Needed: the floor and two long sides of an open waste trough that lifts out of a fraction collector's rack, 300 a year. It stands on the rack's floor and passes through openings of 108 x 192 mm in two plates, whose tops lie 17.3 and 67.3 mm above that floor, while the moving dispenser passes 102 mm above it. A row of test tubes, which reach 98 mm above the floor, stands 3.5 mm beyond one long edge of the openings. A separate flat plate will close each end. With the ends in place it must hold at least 1 L of buffer or dilute solvent, be easy to grip and empty, and rinse clean.

Waste liquid stands in this trough for hours and it is rinsed often, so I choose stainless steel 304, polished after welding. A sheet 0.8 mm thick, laser-cut and folded twice, makes floor and sides in one piece. Only the end plates then need welding.

Outside it is 106 mm wide and 190 long, which leaves 1 mm all round in the rack's openings. The sides are 86 mm high. They stand 18.7 mm above the upper plate and stay 16 mm under the dispenser. The test tubes leave only 4.5 mm beside one of them, too little for a finger, so the trough is lifted by its ends: end plates as high as the sides give fingers the same 18.7 mm to grip. A bare, square laser-cut edge of this thin sheet can cut a hand, so the rim's edges are rounded to 0.3 mm, which leaves 0.2 mm flat between them. I ask the end plates' designer for the same 0.3 mm on both of their upper edges. The upright outer corners are rounded alike when the seams beside them are polished.

With end plates of the same sheet set in flush, the inside is 104.4 x 188.4 x 85.2 mm, or 1.68 L to the brim. The required litre stands only about 51 mm deep, so it can be carried without slopping over. The bends have a 1 mm inside radius, which leaves no sharp crease there to hold residue. The end plates meet floor and sides square, so their seams must be welded right through and polished smooth inside; otherwise a crevice stays that doesn't rinse clean.

CAD program (CadQuery, mm):

```python
"""Trough. Floor and sides of the waste trough; it lifts out of the rack to be emptied."""

import cadquery as cq

RACK_THIN = 0.8
TROUGH_W = 106
TROUGH_D = 190
TROUGH_H = 86
TROUGH_R = 1
EDGE_BREAK = 0.3

inside = (
    cq.Workplane("XY", origin=(0, 0, RACK_THIN))
    .box(TROUGH_W - 2 * RACK_THIN, TROUGH_D, TROUGH_H - RACK_THIN, centered=(True, True, False))
    .edges("|Y and <Z")
    .fillet(TROUGH_R)
)

trough = (
    cq.Workplane("XY")
    .box(TROUGH_W, TROUGH_D, TROUGH_H, centered=(True, True, False))
    .edges("|Y and <Z")
    .fillet(TROUGH_R + RACK_THIN)
    .cut(inside)
)
trough = trough.edges(">Z").fillet(EDGE_BREAK)  # hands grip the rim

result = trough
```
